This is the back of a six-legged walking robot. It ties six hips together and covers the electronics. Datum: centre of the flat underside, x along the body, z up.

- Hip axes at x = -85, 0, 85 and y = ±53.5. At each, a two-arm servo horn (hub 10 mm, arms along y, 5.5 mm wide round 12.5 mm radius) is fixed from below by 2.2 mm tapping screws 9 mm from the axis. A driver must reach its centre screw from above.
- Four posts at (±44, ±23), with M3 studs reaching z = 5.4.
- A circuit board, 156 x 56 mm, lies against the underside, with its sockets and fuses below and its other components above.
- Head and abdomen start at x = ±100. Each slides in a tongue 28 mm wide as far as x = ±85.5, with M3 threads at (±91, ±10).
- Loads: 100 N pressed on the middle; 1.3 N m and 100 N sideways at any hip.
- Indoors; 20 a year.

The board needs room above it while the hips need solid material, so the plate is a dome, hollow in the middle and full at the fixings. I print it in PA12 powder, which needs no supports in the hollow and no mould for 20 a year. The skin is 2.4 mm, measured vertically.

Each horn sits in a recess 0.6 mm deep, cut to its outline with 0.2 mm play. If the recess took nothing, 1.3 N m over 18 mm would put 72 N on each screw and the 100 N sideways up to 50 N more, 122 N in all, so pads of full height stay over the horn's arms. A 10 mm hole, widening to 13.5 mm, admits the driver.

The posts' studs go into heat-set inserts in 4 mm holes, 7.5 mm deep. Under each end, a guide 2 mm high with 0.3 mm play and a flared mouth leads the tongue to its screws. Their heads are sunk into the dome, on 2.4 mm of material.

The part in build123d (millimetres):

```python
"""Top plate."""

from functools import cache
from math import atan2, copysign, cos, dist, hypot, pi, sin, sqrt
from build123d import *

UP = (Align.CENTER, Align.CENTER, Align.MIN)
CUT = Mode.SUBTRACT
PRINT_PLAY = 0.2
HORN_SUNK = 0.6
HORN_HUB = 10
HORN_TIP = 5.5
HORN_INNER, HORN_OUTER = 9, 12.5  # radii of the horn's holes
HIP_X, HIP_Y, LOBE_R = 85, 53.5, 21
HIPS = [(x, y) for y in (-HIP_Y, HIP_Y) for x in (-HIP_X, 0, HIP_X)]
RIM = 1.5
DOME = [  # height; centre of the corner lobe; of the side lobe; centre and radius of the scallop; radius of the hollow ends; how far the scallop's rolled lip stands out
    (RIM, (HIP_X, HIP_Y), HIP_Y, (HIP_X / 2, 54), 21.5, 187, 0),
    (4, (83.5, 54), 50.5, (43, 54), 23.5, 180, 1.8),
    (5.2, (81.5, 51.5), 48.5, (43, 54), 24.4, 177, 1.6),
    (6.3, (79, 47.5), 46, (43.5, 54.5), 25.5, 175, 0),
    (7.4, (76, 41.5), 43, (44, 54.5), 26.5, 172, 0),
    (8.6, (72, 34), 40, (44.5, 55), 28, 170, 0),
    (11, (60, 20), 32, (46, 56), 32, 170, 0),
    (13.5, (42, 10.5), 21, (49, 60), 39.5, 170, 0),
    (15.3, (22, 6), 9, (62, 74), 61.5, 170, 0),
]
CROWN_R, CROWN_Z, CROWN_RISE = 32, 16.3, 0.9
LOBE_HOLE, LOBE_STEP = 13.5, 2.6
HORN_PILOT = 1.7  # for tapping screws 2.2
HOLLOW_L, HOLLOW_W, HOLLOW_RIM, HIP_PAD, HORN_PAD, DOME_SKIN = 166, 122, 6, 17.5, 7, 2.4
OPEN_W, OPEN_RIM, LID = 76, 11, 1.2  # only for a framed dome, which this plate is not: its hollow is open only this far; beyond, it runs on under the flat face
SPINE, RIB, HOLLOW_DEPTH = (133, 41), (19, 67), 3  # likewise only for a framed dome
POST_X, POST_Y = 44, 23
POSTS = [(x, y) for x in (-POST_X, POST_X) for y in (-POST_Y, POST_Y)]
POST_PAD = 10
SHELL_SCREW_X, SHELL_SCREW_Y, SHELL_SCREW_SEAT = 91, 10, 2.4
SHELL_SCREWS = [(x, y) for x in (-SHELL_SCREW_X, SHELL_SCREW_X) for y in (-SHELL_SCREW_Y, SHELL_SCREW_Y)]
NECK_X = 100
TONGUE_W = 28
TONGUE_L = 14.5
TONGUE_PLAY = 0.3
GUIDE_L, GUIDE_T = 10, 2  # a guide under the top plate leads each tongue to its screws


def contour(corner, side_y, scallop, scallop_r, end_r, lip):
    """Points round six lobes joined by tangent hollow arcs; the lip fades out toward the lobes."""
    corner_r, side_r = dist(corner, scallop) - scallop_r, dist((0, side_y), scallop) - scallop_r
    end_x = corner[0] + sqrt((end_r + corner_r) ** 2 - corner[1] ** 2)
    to_end = atan2(corner[1], end_x - corner[0])
    from_corner = atan2(scallop[1] - corner[1], scallop[0] - corner[0]) % (2 * pi)
    from_side = atan2(scallop[1] - side_y, scallop[0])
    arcs = [(end_x, 0, end_r, 0, pi, pi - to_end, 3), (*corner, corner_r, 0, -to_end, from_corner, 5),
            (*scallop, scallop_r, lip, from_corner - pi, from_side - pi, 5), (0, side_y, side_r, 0, from_side, pi / 2, 3)]
    spokes = [(x, y, r - out * sin(pi * k / n), a + (b - a) * k / n) for x, y, r, out, a, b, n in arcs for k in range(n)]
    quarter = [(x + r * cos(turn), y + r * sin(turn)) for x, y, r, turn in spokes]
    half = quarter + [(0, side_y + side_r)] + [(-x, y) for x, y in quarter[:0:-1]]
    return half + [(-x, -y) for x, y in half]


def ring(points):
    """The face inside a smooth closed curve."""
    return Face(Wire([Edge.make_spline([Vector(p) for p in points], periodic=True, parameters=list(range(len(points) + 1)))]))


@cache
def swell():
    """The plate's six-lobed dome, solid, on its flat face."""
    levels = [[(x, y, z) for x, y in contour(*row)] for z, *row in DOME]
    levels.append([(CROWN_R * x / hypot(x, y), CROWN_R * y / hypot(x, y), CROWN_Z) for x, y, _ in levels[-1]])
    with BuildPart() as plate:
        loft([ring(level) for level in levels])
        extrude(plate.faces().filter_by(GeomType.PLANE).sort_by(Axis.Z)[0], RIM, dir=(0, 0, -1))
        with BuildSketch(Plane.XZ):
            with BuildLine():
                TangentArc((0, CROWN_Z + CROWN_RISE), (CROWN_R - 0.5, CROWN_Z), tangent=(1, 0))
                Polyline((CROWN_R - 0.5, CROWN_Z), (0, CROWN_Z), (0, CROWN_Z + CROWN_RISE))
            make_face()
        revolve(axis=Axis.Z)
    return plate.part


def hollow_outline(width, rim):
    """The plan of a plate's hollow, which leaves a rim round the scallops and pads for the posts."""
    with BuildSketch() as outline:
        Rectangle(HOLLOW_L, width)
        with GridLocations(HIP_X, 2 * HIP_Y, 2, 2):
            Circle(LOBE_R + rim, mode=CUT)
        fillet(outline.vertices(), 2)
        with Locations(*[(x, y + copysign(POST_PAD / 2, y)) for x, y in POSTS]):
            SlotCenterToCenter(POST_PAD, POST_PAD, rotation=90, mode=CUT)
    return outline.sketch


def dome(framed=False):
    """The dome hollowed to a skin; framed, which this plate is not, it would keep a spine, a cross rib and the flat face of its lobes."""
    with BuildPart() as hollow:
        with BuildSketch(Plane.XY.offset(LID if framed else 0)):
            add(hollow_outline(HOLLOW_W, HOLLOW_RIM))
            with Locations(*HIPS):
                Circle(HIP_PAD / 2, mode=CUT)
                if not framed:
                    SlotCenterToCenter(2 * HORN_OUTER, HORN_PAD, rotation=90, mode=CUT)
        extrude(amount=CROWN_Z)
        if framed:
            extrude(hollow_outline(OPEN_W, OPEN_RIM), LID, dir=(0, 0, 1))
            with Locations((0, 0, HOLLOW_DEPTH)):
                Box(*SPINE, CROWN_Z, align=UP, mode=CUT)
            Box(*RIB, 2 * CROWN_Z, align=UP, mode=CUT)
        with Locations((0, 0, -DOME_SKIN)):
            add(swell(), mode=Mode.INTERSECT)
    with BuildPart() as plate:
        add(swell())
        add(hollow.part, mode=CUT)
    return plate.part


def horn_outline(play=0.0):
    with BuildSketch() as outline:
        Circle(HORN_HUB / 2 + play)
        with GridLocations(2 * HORN_OUTER, 0, 2, 1):
            Circle(HORN_TIP / 2 + play)
        make_hull()
    return outline.sketch


def button_head_holes(places, seat):
    """Counterbored holes for M3 button heads, through a dome."""
    with BuildPart() as holes:
        with Locations(*places):
            Cylinder(1.7, CROWN_Z, align=UP)
            with Locations((0, 0, seat)):
                Cylinder(3.2, CROWN_Z, align=UP)
    return holes.part


with BuildPart() as plate:
    add(dome())
    with BuildSketch():  # the hip horns lie across the body
        with Locations(*HIPS):
            add(horn_outline(PRINT_PLAY), rotation=90)
    extrude(amount=HORN_SUNK, mode=CUT)
    with Locations(*HIPS):
        Cylinder(HORN_HUB / 2, CROWN_Z, align=UP, mode=CUT)
        with Locations((0, 0, LOBE_STEP)):
            Cylinder(LOBE_HOLE / 2, CROWN_Z, align=UP, mode=CUT)
        with Locations(*[(0, side * r) for side in (1, -1) for r in (HORN_INNER, HORN_OUTER)]):
            Cylinder(HORN_PILOT / 2, CROWN_Z, align=UP, mode=CUT)
    with Locations(*POSTS):  # heat-set inserts M3
        Cylinder(2, 7.5, align=UP, mode=CUT)
    add(button_head_holes(SHELL_SCREWS, SHELL_SCREW_SEAT), mode=CUT)
    with BuildSketch():  # the tongues' guides, flared at the mouth
        stop, half = NECK_X - TONGUE_L - TONGUE_PLAY, TONGUE_W / 2 + TONGUE_PLAY
        mouth = stop + GUIDE_L
        edge = [(stop, half), (mouth - 3, half), (mouth, half + 1), (mouth, half + GUIDE_T), (stop - GUIDE_T, half + GUIDE_T)]
        with PolarLocations(0, 2):
            Polygon(*edge, *[(x, -y) for x, y in reversed(edge)], align=None)
    extrude(amount=GUIDE_T, dir=(0, 0, -1))

result = plate.part
```
